- Supports one side of a robot's wrist in the forearm's cheek, while the twist axis's input shaft spins through its middle.
- Datum: the wrist's side face, with a 36 mm H7 bore in it. The metal round the bore is solid out to 35 mm radius.
- The cheek begins 2 mm away. A thin bearing, 50 x 65 x 7 mm, has its outer face 18.5 mm from the datum; its outer ring is free to slide in the cheek.
- The input shaft runs in two sealed 608-2RS bearings (8 x 22 x 7). A mitre gear bears against the inner one 4 mm inside the datum, and a belt pulley, 32 mm across its flanges, starts 22 mm outside it. Its belt begins 29 mm from the datum.
- Radial load up to 800 N on the thin bearing. The shaft turns at up to 3,800 rpm.
- Grease on the gear's side. 400 a year.

Two sets of bearings share one axis, so concentricity matters most. I turn the piece from C45, with the spigot, the 50 mm seat and the inner 22 mm seat in one chucking, and grind the 50 mm seat to k5. The outer 22 mm seat can't be reached through the 19 mm bore, so it is bored after the piece is turned round and clocked on the ground seat to 0.01 mm.

The thin bearing is tight on the trunnion, because its outer ring has to slide. It bears against a 54 mm collar that begins 18.5 mm from the wrist. Without relief in the corner between seat and collar, the grinding wheel would leave a fillet there that can hold the ring off the collar. So the seat has a groove beside the collar, 2 mm wide and 0.2 mm deep, and the ring sits on the other 5 mm of its width.

The 608 bearings sit at the very ends of the room allowed, from 4 mm inside the wrist to 22 mm outside. That puts their centres 19 mm apart, the most possible, which steadies the overhung gear and pulley. Between their 22 mm seats the bore drops to 19 mm, to give each outer ring a shoulder.

Six M3 screws on a 43 mm circle run the full length into the wrist, between the small bearings and the thin one. Their holes leave 1.8 mm to the ground seat, and 1.6 mm under the groove. That wall is thin, but the inner ring wraps it.

The part in build123d (millimetres):

```python
"""Trunnion."""

import math
from typing import NamedTuple
from build123d import *

CLEAR = {3: 3.4, 4: 4.5, 5: 5.5, 6: 6.6, 8: 9, 10: 11}
SLIP = 0.02  # off a spigot that centres in an H7 seat
TIGHT = 0.02  # between a bearing's ring and the seat that it is pressed into
FLOAT = 0.5  # the thin bearing's outer face lies so far inside the cheek's, for end play
HERE = Location()


def ring(place, circle, count, start=0):
    return [place * Rot(0, 0, start + 360 * k / count) * Pos(circle / 2, 0, 0) for k in range(count)]


def spun(profile, place=HERE):
    """A body of revolution through (radius, height) points."""
    with BuildPart() as body:
        with BuildSketch(Plane.XZ):
            Polygon(*profile, align=None)
        revolve(axis=Axis.Z)
    return place * body.part


def stepped(*steps):
    """The (radius, height) points of a row of (diameter, from, to) steps; a fourth and fifth size chamfer its ends."""
    points = []
    for d, low, high, *ends in steps:
        a, b = (*ends, 0, 0)[:2]
        points += [(d / 2 - a, low), (d / 2, low + abs(a))] if a else [(d / 2, low)]
        points += [(d / 2, high - abs(b)), (d / 2 - b, high)] if b else [(d / 2, high)]
    return points


def turned(outside, inside=(), place=HERE):
    """A round piece from its outside and inside steps; a negative chamfer opens a bore's mouth."""
    out = stepped(*outside)
    bore = stepped(*inside) if inside else [(0, out[0][1]), (0, out[-1][1])]
    return spun(out + bore[::-1], place)


def slab(place, outline, height, corner=0, taper=0):
    """An outline with rounded corners, drawn along a place's z."""
    with BuildPart() as body:
        with BuildSketch() as section:
            Polygon(*outline, align=None)
            if corner:
                fillet(section.vertices(), corner)
        extrude(amount=height, taper=taper)
    return place * body.part


def oblong(x0, x1, y0, y1):
    return [(x0, y0), (x1, y0), (x1, y1), (x0, y1)]


def block(x0, x1, y0, y1, z0, z1, corner=0, taper=0):
    return slab(Pos(0, 0, z0), oblong(x0, x1, y0, y1), z1 - z0, corner, taper)


class Cut(NamedTuple):
    """A feature at each of its spots; a spot's z looks out of the metal."""
    kind: str
    spots: list
    size: object  # a diameter, or length, width and corner radius
    depth: float
    rough: float = 0  # diameter that is open before the cut
    through: bool = False
    pitch: float = 0
    lead: float = 0  # chamfer at the mouth


def drilled(spots, d, depth):
    return Cut("drill", spots, d, depth, through=True)


def tap_drill(cut):
    """Diameter and full depth of the hole under a thread."""
    return round((cut.size - cut.pitch) * 20 + 0.01) / 20, cut.depth + (0 if cut.through else 3 * cut.pitch)


def drill_point(d):
    return d / 2 / math.tan(math.radians(70))


def cutter(cut):
    """The metal that one feature takes away."""
    if cut.kind in ("keyseat", "notch"):
        with BuildPart() as seat:
            with BuildSketch():
                SlotOverall(*cut.size[:2])
            extrude(amount=-cut.depth)
        return seat.part
    if isinstance(cut.size, tuple):
        length, width, corner = cut.size
        low, high = (0, cut.depth + 1) if cut.kind == "face" else (-cut.depth, 0)
        return block(-length / 2, length / 2, -width / 2, width / 2, low, high, corner)
    r = cut.size / 2
    if cut.kind == "face":
        return spun(oblong(0, r, 0, cut.depth + 1))
    if cut.kind == "back":
        return spun(oblong(cut.rough / 2, r, -cut.depth, 0))
    if cut.kind == "cone":
        return spun([(0, 0), (r, 0), (0, -r)])
    if cut.kind in ("tap", "ream") and not cut.through:
        core, depth = tap_drill(cut) if cut.kind == "tap" else (cut.size - 0.2, cut.depth + 1.5)
        return spun([(0, 0), (r, 0), (r, -cut.depth), (core / 2, -cut.depth), (core / 2, -depth), (0, -depth - drill_point(core))])
    mouth = [(r + cut.lead, 0), (r, -cut.lead)] if cut.lead else [(r, 0)]
    return spun([(0, 0), *mouth, (r, -cut.depth), (0, -cut.depth)])


def machine(cuts):
    """Takes the features out of the part that is being built."""
    for cut in cuts:
        tool = cutter(cut)
        add([spot * tool for spot in cut.spots], mode=Mode.SUBTRACT)


class Sheet(NamedTuple):
    thickness: float
    radius: float
    place: Location  # the floor's underside
    outline: list
    leaves: tuple = ()
    corner: float = 0


class Bearing(NamedTuple):
    bore: float
    outside: float
    width: float
    balls: int
    floats: bool = False  # the outer ring may slide in its seat


FORE_HALF = 60
WRIST_BEARING = Bearing(50, 65, 7, 20, floats=True)
MOTOR_PLATE = Sheet(3, 3, HERE, oblong(-24, 28, -40.5, 40.5), corner=5)
PULLEY_LIFT = MOTOR_PLATE.thickness  # over the forearm's side
WRIST_HALF = 41
WRIST_ROOM = 36
TRUNNION_CIRCLE = 43
SMALL_BEARING = Bearing(8, 22, 7, 7)
TRUNNION_SEAT = FORE_HALF - FLOAT - WRIST_HALF
TRUNNION_END = FORE_HALF + PULLEY_LIFT - WRIST_HALF
GROOVE_WIDTH, GROOVE_DEPTH = 2, 0.2  # beside the collar, where the grinding wheel runs out
TRUNNION = ([(WRIST_ROOM - SLIP, -4, 0, 0.4), (WRIST_BEARING.bore + TIGHT / 2, 0, TRUNNION_SEAT - GROOVE_WIDTH, 0.6),
             (WRIST_BEARING.bore - 2 * GROOVE_DEPTH, TRUNNION_SEAT - GROOVE_WIDTH, TRUNNION_SEAT), (54, TRUNNION_SEAT, TRUNNION_END, 0, 0.4)],
            [(SMALL_BEARING.outside - TIGHT / 2, -4, 3, -0.3), (19, 3, TRUNNION_END - 7), (SMALL_BEARING.outside - TIGHT / 2, TRUNNION_END - 7, TRUNNION_END, 0, -0.3)])
TRUNNION_SCREWS = ring(Pos(0, 0, TRUNNION_END), TRUNNION_CIRCLE, 6, 30)
TRUNNION_CUTS = [drilled(TRUNNION_SCREWS, CLEAR[3], TRUNNION_END)]
steps = TRUNNION
cuts = TRUNNION_CUTS

with BuildPart() as piece:
    add(turned(*steps))
    machine(cuts)

result = piece.part
```
